Each thruster of an underwater vehicle drives its shaft through a magnetic coupling. This part closes the wet end and holds the shaft's two bushes. Heights are from the outer face of the thruster's lid.

- Lid: 58 mm across, with a centring bore 26 mm in diameter and 9.5 mm deep. Six M3 screws sit on a 26 mm radius, 60° apart.
- Bushes: body 10 mm in diameter and 9 mm long, flange 15 × 1 mm, for an 8 mm shaft.
- The magnet on the shaft ends 10.5 mm below the face. The next piece on the shaft starts 14.5 mm above it, behind a 1 mm washer. Leave 0.5 mm of play at each end.
- The magnet turns with 0.5 mm of radial gap, so the shaft must run true to the centring bore.
- Thrust about 30 N, either way.
- Sea water on both faces. The lid is titanium, the screws are stainless steel.
- 100 a year.

Running true is the hard requirement here; there is no pressure difference to carry. I turn the cap from 6061 bar and cut the centring pilot and the bush bore in one chucking, so that they share an axis. The pilot is 25.95 mm in diameter, 0.05 mm under its bore.

The two end gaps set the length. The inner end lies 9 mm below the lid's face: 10.5 less a 1 mm bush flange and 0.5 mm of play. The outer end lies 12 mm above it: 14.5 less washer, flange and play. That makes 21 mm of 10 mm bore, with a bush pressed in from each end and 3 mm between them.

The flange is 58 mm across and 5 mm thick, with six 3.4 mm holes. Outside it only a 20 mm boss remains, which leaves 5 mm of wall round the bush. Black anodising protects it in the sea only while the film is whole: at a scratch, the titanium lid and the stainless screws make the aluminium pit. So the cap goes on with insulating jointing paste on its pilot, under its flange and under the screw heads, and is checked for bare spots whenever the thruster is opened.

CAD program (build123d, mm):

```python
"""Thruster cap. z runs outward from the closed end of the motor's can; the lid's outer face, from which the brief gives heights, lies at z = 115."""

from functools import cache
from math import cos, radians, sin
from typing import NamedTuple
from build123d import *

CLEAR = {3: 3.4, 4: 4.5, 5: 5.5, 6: 6.6, 8: 9}  # ISO 273 medium
HULL_D = 240
CAN_L = 112
FLANGE_D = 58
FLANGE_R = 26
LID_T = 3
PILOT_D = 26
CAP_Z, CAP_T, CAP_END, CAP_BOSS = 106, 5, 127, 20
BUSH_D = 10


def facing(at, way, x_way=None):
    """A place at a point, with its z along way."""
    return Plane(at, x_dir=x_way, z_dir=way).location


def on_face(points, z, up=1):
    return [facing((x, y, z), (0, 0, up), (1, 0, 0)) for x, y in points]


def on_circle(r, z, angles, up=1):
    return on_face([(r * cos(radians(a)), r * sin(radians(a))) for a in angles], z, up)


MOUNT_ANGLES, LID_ANGLES = (0, 120, 240), (60, 180, 300)


class Holes(NamedTuple):
    """A pattern of like holes; each place's z points out of the work."""
    places: list
    d: float
    depth: float
    through: bool = True
    thread: float = 0  # tapped length
    pitch: float = 0
    sink: float = 0  # diameter of a 90 degree countersink
    fit: bool = False  # reamed or bored, H7
    flat: bool = False  # flat floor


def drill(*patterns):
    for holes in patterns:
        r, over = holes.d / 2, 0.2
        mouth = [(holes.sink / 2, over), (holes.sink / 2, 0), (r, r - holes.sink / 2)] if holes.sink else [(r, over)]
        if holes.thread and not holes.through:
            floor = [(r, -holes.thread), (r - holes.pitch / 2, -holes.thread), (r - holes.pitch / 2, -holes.depth)]
        else:
            floor = [(r, -holes.depth)]
        cutter = Solid.revolve(Face(Plane.XZ * Wire.make_polygon([(0, over), *mouth, *floor, (0, -holes.depth)])), 360, Axis.Z)
        with Locations(*holes.places):
            add(cutter, rotation=(0, 0, 37), mode=Mode.SUBTRACT)


def lathe_section(outside, inside=(), start=0, grooves=(), lead=0.5):
    """Half section on XZ. outside, inside: steps (diameter, end) from start, a cone with its last diameter as a third; grooves: (root diameter, middle, width).

    Square edges get a lead-in.
    """
    def corners(steps):
        ends = [p for (d, end, *cone), begin in zip(steps, [start, *(step[1] for step in steps)]) for p in (Vector(d / 2, begin), Vector((cone or [d])[0] / 2, end))]
        return [p for p, before in zip(ends, [None, *ends]) if p != before]
    ring = corners(outside) + corners(inside or [(0, outside[-1][1])])[::-1]
    points = []
    for before, here, after in zip(ring[-1:] + ring, ring, ring[1:] + ring[:1]):
        a, b = before - here, after - here
        broken = lead and here.X and a.cross(b).Z < 0 and abs(a.dot(b)) < 1e-6 and min(a.length, b.length) >= 2.4 * lead
        points += [here + a.normalized() * lead, here + b.normalized() * lead] if broken else [here]
    with BuildSketch(Plane.XZ) as section:
        Polygon(*points, align=None)
        for root, middle, width in grooves:
            with Locations((root / 2, middle)):
                Rectangle(HULL_D, width, align=(Align.MIN, Align.CENTER), mode=Mode.SUBTRACT)
    return section.sketch


def turned(*steps, holes=(), **more):
    """A stepped round piece with its holes."""
    with BuildPart() as piece:
        revolve(lathe_section(*steps, **more), Axis.Z)
        drill(*holes)
    return piece.part


LID_TOP, CAP_TOP = CAN_L + LID_T, CAN_L + LID_T + CAP_T
CAP_HOLES = [Holes(on_circle(FLANGE_R, CAP_TOP, MOUNT_ANGLES + LID_ANGLES), CLEAR[3], CAP_T)]


@cache
def make_thruster_cap():
    return turned([(PILOT_D - 0.05, LID_TOP), (FLANGE_D, CAP_TOP), (CAP_BOSS, CAP_END)], [(BUSH_D, CAP_END)], CAP_Z, holes=CAP_HOLES)


result = make_thruster_cap()
```
